- Carries a stepper motor on the end of an aluminium base and lines it up with a ball screw.
- Datum: motor's mounting face x 0, base underside z 0, centre y 0. The screw axis is at z 28.8.
- Motor: NEMA 23, 57 mm square, pilot 38.1 x 1.6 mm, four M4 screws on a 47.14 mm square. They come from the motor's side and reach 5.8 mm past x 0. Holding torque 1.9 Nm, mass 1.1 kg.
- Base: end face at x 6, 40 mm wide. Floor at z 11.3, between two rails with flanks 23.0 mm apart and tops at z 23. Two M4 threads in the end face at y ±10.5, z 7.2, for button head screws ISO 7380 M4 x 12, whose heads are 7.6 mm wide and 2.2 mm high.
- Coupling: 20 mm diameter, starting at x 13.5. Its half on the motor's shaft must pass through with the motor; the head of that half's clamp screw stands out to a 21.5 mm circle.
- The machine's ledge lies at z 0; nothing may touch it.
- Indoor use, 1,500 a year.

The motor has to line up with the screw, so the plate takes its position from the base's milled surfaces. A tongue 22.92 mm wide stands on the floor between the rails, with 0.04 mm a side. The upper part runs over the rails with 0.5 mm to spare.

I mill it from 6061-T6 bar, from front and back, and anodise it with the pilot seat and threads masked. The outline matches the motor at 57 mm square, which leaves 0.3 mm above the ledge. Thickness is 14 mm above the rails and 6 mm in front of the base; the 6 mm is enough for the motor screws' 5.8 mm reach.

The pilot recess is 38.15 mm wide and 2.2 mm deep, so the motor seats on its flange. A 23 mm hole lets the coupling through. The two fixing screws have counterbores 2.5 mm deep, because their heads lie under the motor. The tongue's roots have a 3 mm radius for the cutter.

The part in FreeCAD (millimetres):

```python
"""Motor plate. Its tongue stands on the floor between the rails, which puts the motor on the screw's axis."""

import FreeCAD as App
import Part
from FreeCAD import Vector

AXIS_Z = 28.8
EDGE = 0.3  # chamfer on machined edges
M4 = 4
M4_CLEAR = 4.5
M4_COUNTERBORE = 8
MOTOR_W, MOTOR_CORNER, MOTOR_HOLES = 57, 3, 47.14
PLATE_T, PLATE_FOOT, PLATE_STEP_Z, PLATE_HOLE = 14, 6, 23.5, 23
PILOT_SEAT = 38.15
PILOT_DEPTH = 2.2
TONGUE_ROOT = 3
END_GRIP = 3.5
PLATE_SCREWS = (10.5, 7.2)
FLOOR_Z = 11.3
RAIL_D = 8
RAIL_Y = 15.5
BETWEEN_RAILS, FLANK_GAP = 2 * RAIL_Y - RAIL_D, 0.04  # the rails' milled flanks centre the plate
SIDES = (-1, 1)


def pair(y, z):
    return [(side * y, z) for side in SIDES]


def bore(y, z, diameter, depth=PLATE_T):
    """A cylinder along the screw, from the motor's side of the plate."""
    return Part.makeCylinder(diameter / 2, depth, Vector(0, y, z), Vector(1, 0, 0))


def along_x(edge):
    return edge.BoundBox.XLength > 1


plate = Part.makeBox(PLATE_T, MOTOR_W, MOTOR_W, Vector(0, -MOTOR_W / 2, AXIS_Z - MOTOR_W / 2))
plate = plate.makeFillet(MOTOR_CORNER, [e for e in plate.Edges if along_x(e)])
plate = plate.makeChamfer(EDGE, [e for e in plate.Edges if not along_x(e)])

# the step leaves the tongue standing in the middle
tongue_w = BETWEEN_RAILS - 2 * FLANK_GAP
step = Part.makeBox(PLATE_T, MOTOR_W, PLATE_STEP_Z, Vector(PLATE_FOOT, -MOTOR_W / 2, 0))
step = step.cut(Part.makeBox(PLATE_T, tongue_w, PLATE_STEP_Z, Vector(PLATE_FOOT, -tongue_w / 2, FLOOR_Z)))
roots = [
    e for e in step.Edges
    if along_x(e)
    and abs(e.CenterOfMass.z - PLATE_STEP_Z) < 0.01
    and abs(abs(e.CenterOfMass.y) - tongue_w / 2) < 0.01
]
step = step.makeFillet(TONGUE_ROOT, roots)
plate = plate.cut(step)

holes = [bore(0, AXIS_Z, PLATE_HOLE), bore(0, AXIS_Z, PILOT_SEAT, PILOT_DEPTH)]
for side in SIDES:
    for y, z in pair(MOTOR_HOLES / 2, AXIS_Z + side * MOTOR_HOLES / 2):
        holes.append(bore(y, z, M4))
for y, z in pair(*PLATE_SCREWS):
    holes.append(bore(y, z, M4_CLEAR))
    holes.append(bore(y, z, M4_COUNTERBORE, PLATE_FOOT - END_GRIP))
for hole in holes:
    plate = plate.cut(hole)

result = plate.removeSplitter()
Part.show(result)
```
